- Removable right cheek of a robot forearm. It steadies the free end of the wrist's bend axis and carries a cable cover.
- Datum: bend axis, x forward, z up, depth outward from the forearm's joint face.
- Bearing 40 × 50 × 6 mm on the axis, inner end level with the joint face; a spring pushes it outward with 90 N.
- The forearm has four M4 threads at (−131, ±29), (−77, 38), (−76, −44), and 3 mm dowels at (−131, −19), (−76, 27). The bearing centres the cheek, not the dowels.
- Forearm outline: from x −142, z +53 to −56, narrowing to a round end of radius 49.
- A motor end, 36 mm across at (−96.6, −24.8), reaches 8 mm out; it slides 1 mm either way along x to tension its belt, and cables pass beside it.
- At ±120° of bend, a 65 mm round part, 50 mm from the axis, reaches 2.5 mm past the joint face.
- Cover screws, M3: (−132, 40), (−132, −42), (31, 25), (27, −29). The stub of the cover's moulding gate, under the front of its rim, needs a pocket 0.8 mm deep and 14 mm wide from x 45.5 forward. Also an M3 cable tie at (−68, 19) and an M4 earth screw at (−118, 30).
- Peak bearing load about 700 N radial. 1,200 a year.

The bearing is 6 mm wide, so a plate 7 mm thick holds it and leaves a 1 mm lip for the outer ring to bear on. The lip only sees the spring's 90 N.

A356 from a gravity die gives the outline and openings without milling them from plate. Both faces, the seat and the holes are then machined. The seat is 50.04 mm, because the ring is bonded in; a press fit in aluminium would loosen when warm.

The bearing has to centre the cheek, so the dowel holes are 3.4 mm for 3 mm pins, which only guide it on. Screw heads sink 4 mm, leaving 3 mm of metal under them.

A window of about 45 × 61 mm lets the motor end and the cables through, with about 1 mm to spare at its cut corner, or 0.2 mm while the motor is slid fully forward to fit its belt. That is too little, as the window's edge stays as cast and can be off by more. The cut corner must move out by 0.5 mm, which leaves 0.7 mm there and still over 4 mm of metal to the nearest screw's counterbore. Two hollows in the inner edges start 47 mm from the axis and clear the round part at full bend. Their ends lean 3.5°, where the die halves shut on each other.

The model, in CadQuery:

```python
"""Forearm support, in the forearm's frame: the bend axis lies at x = 430, z = 0, and the joint face at y = -30, with depth toward -y."""

import math
import cadquery as cq

FOREARM = 430
J4_SEAM = 287
J5_RANGE = (-120, 120)
J5_AT = (FOREARM, 0)
DRAFT = math.tan(math.radians(1.5))
SHUT_OFF = math.tan(math.radians(3.5))  # the lean of edges where the halves of a mould or die shut on each other
STOCK = 2  # left on cast faces that are machined
LEAD_IN = 0.5
SMALL_BEARING = (40, 50, 6)
BOND_GAP = 0.04
DOWEL_FLOAT = 0.4


def point(axis, level, at):
    return cq.Vector(level, *at) if axis == "X" else cq.Vector(at[0], level, at[1])


def oblong(u0, u1, v0, v1, radius=0):
    return [(u0, v0, radius), (u1, v0, radius), (u1, v1, radius), (u0, v1, radius)]


def corners(outline, grow=0):
    """An outline of points (u, v, corner radius), grown all round: for each corner its point, or the start, middle and end of its arc."""
    spots = [cq.Vector(p[0], p[1], 0) for p in outline]
    sense = math.copysign(1, sum(a.cross(b).z for a, b in zip(spots, spots[1:] + spots[:1])))
    out = []
    for k, p in enumerate(spots):
        a, b = (spots[k - 1] - p).normalized(), (spots[(k + 1) % len(spots)] - p).normalized()
        half, inward, convex = math.acos(a.dot(b)) / 2, (a + b).normalized(), math.copysign(1, sense * b.cross(a).z)
        p = p - inward * (convex * grow / math.sin(half))
        radius = max(outline[k][2] + convex * grow, 0.3) if outline[k][2] else 0
        leg = radius / math.tan(half)
        out.append([p + a * leg, p + inward * (radius / math.sin(half) - radius), p + b * leg] if radius else [p])
    return [[(v.x, v.y) for v in corner] for corner in out]


def contour(axis, level, outline, grow=0):
    bends = [[point(axis, level, p) for p in corner] for corner in corners(outline, grow)]
    edges = []
    for corner, following in zip(bends, bends[1:] + bends[:1]):
        if len(corner) > 1:
            edges.append(cq.Edge.makeThreePointArc(*corner))
        if (corner[-1] - following[0]).Length > 1e-6:
            edges.append(cq.Edge.makeLine(corner[-1], following[0]))
    return cq.Wire.assembleEdges(edges)


def prism(axis, start, end, outline, draft, grow=0):
    """An outline drawn out along an axis; with draft it widens toward the end."""
    foot = contour(axis, start, outline, grow)
    head = contour(axis, end, outline, grow + draft * abs(end - start))
    return cq.Workplane(obj=cq.Solid.makeLoft([foot, head], True))


def turned(profile):
    """A solid of revolution about z from points (diameter, z)."""
    return (
        cq.Workplane("XZ")
        .polyline([(d / 2, z) for d, z in profile])
        .close()
        .revolve(360, (0, 0, 0), (0, 1, 0))
    )


def drill(body, side, level, points, profile):
    """Cuts a turned profile into the face at the level, which looks toward the side (1 or -1) along y."""
    tool = turned(profile).val()
    x_dir = (math.cos(math.radians(11)), 0, math.sin(math.radians(11)))
    for x, z in points:
        place = cq.Location(cq.Plane((x, level, z), x_dir, (0, side, 0)))
        body = body.cut(cq.Workplane(obj=tool.moved(place)))
    return body


def quarter(row, end, side):
    """Flank, corner and crown of a skin's section, from the parting to the middle of one side."""
    tips = cq.Vector(row[0], 0, row[1]), cq.Vector(row[2], 0, row[3])
    middle, half, width = (tips[0] + tips[1]) * 0.5, (tips[0] - tips[1]).Length / 2, row[4 if side > 0 else 5]
    lean, drop, blend = row[6 + 3 * end:9 + 3 * end]

    def at(u, y):
        return middle + (tips[end] - middle) * (u / half) + cq.Vector(0, side * y, 0)

    knee = SQUARE * (width - drop)
    bend, corner = at(half - DRAFT * knee, knee), at(half - lean, width - drop)
    brow = at(ROUND * (half - lean), width)
    a, b = (corner + (p - corner).normalized() * blend for p in (bend, brow))
    return [[tips[end], bend, bend, a], [a, corner, b], [b, brow, at(0, width)]]


def run_of(row, quarters):
    curves = []
    for end, side, back in quarters:
        part = quarter(row, end, side)
        curves += [c[::-1] for c in part[::-1]] if back else part
    return [cq.Edge.makeBezier(c) for c in curves]


def even(rows):
    """Rows at even steps, on curves that pass through the given ones and never overshoot them."""
    steps = [(math.dist(a[:2], b[:2]) + math.dist(a[2:4], b[2:4])) / 2 for a, b in zip(rows, rows[1:])]
    rates = [[(v - u) / h for u, v in zip(a, b)] for a, b, h in zip(rows, rows[1:], steps)]
    slopes = [rates[0], *([2 * p * q / (p + q) if p * q > 0 else 0 for p, q in zip(a, b)] for a, b in zip(rates, rates[1:])), rates[-1]]
    run = [sum(steps[:k]) for k in range(len(rows))]
    count, out = max(round(run[-1] / 22), 4), []
    for i in range(count + 1):
        along = run[-1] * i / count
        k = max(k for k in range(len(steps)) if run[k] <= along)
        t, h = (along - run[k]) / steps[k], steps[k]
        out.append([(1 + 2 * t) * (1 - t) ** 2 * a + t * (1 - t) ** 2 * h * p + t * t * (3 - 2 * t) * b + t * t * (t - 1) * h * q
                    for a, b, p, q in zip(rows[k], rows[k + 1], slopes[k], slopes[k + 1])])
    return out


ROUND, SQUARE = 0.366, 0.85  # where a flank begins to turn in

GATE_POCKET, GATE_POCKET_DEEP = 14, 0.8

FORE_BACK = J4_SEAM + 1
FORE_SPLIT = -30
FORE_SUPPORT = -37
# A row is the section between two points of the side outline:
# (x, z, x, z, left width, right width, then for each of the two edges: lean of the flank, drop of the crown, blend)
FORE_ROWS = ((FORE_BACK, 53, FORE_BACK, -56, 57, 53, 10, 0.2, 3, 11, 0.2, 3),
             (350, 51.5, 350, -54, 56.5, 50, 9.5, 0.2, 3, 10, 0.2, 3),
             (400, 50, 400, -51.5, 55.5, 46.5, 8.5, 0.2, 3, 9, 0.2, 3),
             (FOREARM, 49, FOREARM, -49, 55, 45, 8, 0.2, 3, 8, 0.2, 3))
RIGHT_FORE_SCREWS = [(298, 40), (298, -42), (461, 25), (457, -29)]
FORE_GATE = (475.5, 0)
FORE_BOLTS, FORE_PINS = [(299, -29), (299, 29), (353, 38), (354, -44)], [(299, -19), (354, 27)]
TIE_MOUNT_AT = (362, 19)
FORE_EARTH = (312, 30)
SCALLOP_REACH, SCALLOP_RUN = (47, 95), 70


def fore_skin():
    """The forearm's outer body, closed at the bend axis by half a turn of its last section."""
    rows = even(FORE_ROWS)
    sections = [cq.Wire.assembleEdges(run_of(row, ((0, 1, 0), (1, 1, 1), (1, -1, 0), (0, -1, 1)))) for row in rows]
    body = cq.Workplane(obj=cq.Solid.makeLoft(sections))

    left, right = rows[-1][4:6]
    axis = cq.Edge.makeLine(cq.Vector(FOREARM, left, 0), cq.Vector(FOREARM, -right, 0))
    half_section = cq.Wire.assembleEdges(run_of(rows[-1], ((0, -1, 1), (0, 1, 0))) + [axis])
    barrel = (
        cq.Workplane("XY")
        .add(half_section)
        .toPending()
        .revolve(180, (FOREARM, 0, 0), (FOREARM, 1, 0), clean=False)
    )

    faces = body.faces("not >X").vals() + barrel.faces("not <X").vals()
    return cq.Workplane(obj=cq.Solid.makeSolid(cq.Shell.makeShell(faces)))


def scallops():
    """Hollows in the cheek's inner edges. The 65 mm round part lands in them just beyond 120 degrees of bend; they widen outward, so that the drive in front of it stays clear.
    Their ends lean, as steps of the die form them."""
    step = prism("Y", FORE_SPLIT + STOCK + 1, FORE_SUPPORT - STOCK, oblong(*SCALLOP_REACH, -SCALLOP_RUN, SCALLOP_RUN), -SHUT_OFF, grow=-0.1)
    hollows = []
    for side, angle in zip((-1, 1), J5_RANGE):
        outline = oblong(-33.5, 33.5, *sorted((-33.5 * side, SCALLOP_RUN * side)), 33.5)
        hollow = prism("X", *SCALLOP_REACH, outline, 0.06).intersect(step)
        hollows.append(hollow.rotate((0, 0, 0), (0, 1, 0), angle).translate((FOREARM, 0, 0)))
    return hollows


inside, outside = FORE_SPLIT + STOCK, FORE_SUPPORT - STOCK

pattern = fore_skin().intersect(prism("Y", inside, outside, oblong(FORE_BACK + 0.1, 500, -70, 70), -DRAFT))
for hollow in scallops():
    pattern = pattern.cut(hollow)
window = [(308, -45, 6), (341, -45, 6), (353, -31, 6), (353, 16, 6), (308, 16, 6)]
pattern = pattern.cut(prism("Y", inside + 1, outside - 1, window, DRAFT))

# joint face, cover seat and gate pocket
joint_face = cq.Workplane("XZ", origin=(384, FORE_SPLIT, -1)).rect(196, 114).extrude(-6)
cover_seat = cq.Workplane("XZ", origin=(384, FORE_SUPPORT, -1)).rect(196, 114).extrude(6)
gate_pocket = (
    cq.Workplane("XZ", origin=(FORE_GATE[0] + GATE_POCKET / 2, FORE_SUPPORT + GATE_POCKET_DEEP, FORE_GATE[1]))
    .rect(GATE_POCKET, GATE_POCKET)
    .extrude(6)
    .edges("|Y")
    .fillet(2.5)
)
link = pattern.cut(joint_face).cut(cover_seat).cut(gate_pocket)

# bearing seat with its lead-in, and bearing shoulder
seat, deep, shoulder = SMALL_BEARING[1] + BOND_GAP, SMALL_BEARING[2], SMALL_BEARING[1] - 3
link = drill(link, 1, FORE_SPLIT, [J5_AT], [
    (0, 0.4), (seat + 2 * LEAD_IN + 0.8, 0.4), (seat, -LEAD_IN), (seat, -deep),
    (shoulder, -deep), (shoulder, -deep - 4), (0, -deep - 4),
])

# dowel holes
dowel = 3 + DOWEL_FLOAT
link = drill(link, 1, FORE_SPLIT, FORE_PINS, [(0, 0.1), (dowel, 0.1), (dowel, -8), (0, -8)])

# bolt holes with counterbores
link = drill(link, -1, FORE_SUPPORT, FORE_BOLTS, [(0, 0.1), (8, 0.1), (8, -4), (4.5, -4), (4.5, -8), (0, -8)])

# cover threads and earth thread
link = drill(link, -1, FORE_SUPPORT, RIGHT_FORE_SCREWS + [TIE_MOUNT_AT], [(0, 0.1), (3, 0.1), (3, -8.5), (0, -8.5)])
link = drill(link, -1, FORE_SUPPORT, [FORE_EARTH], [(0, 0.1), (4, 0.1), (4, -8.5), (0, -8.5)])

result = link
```
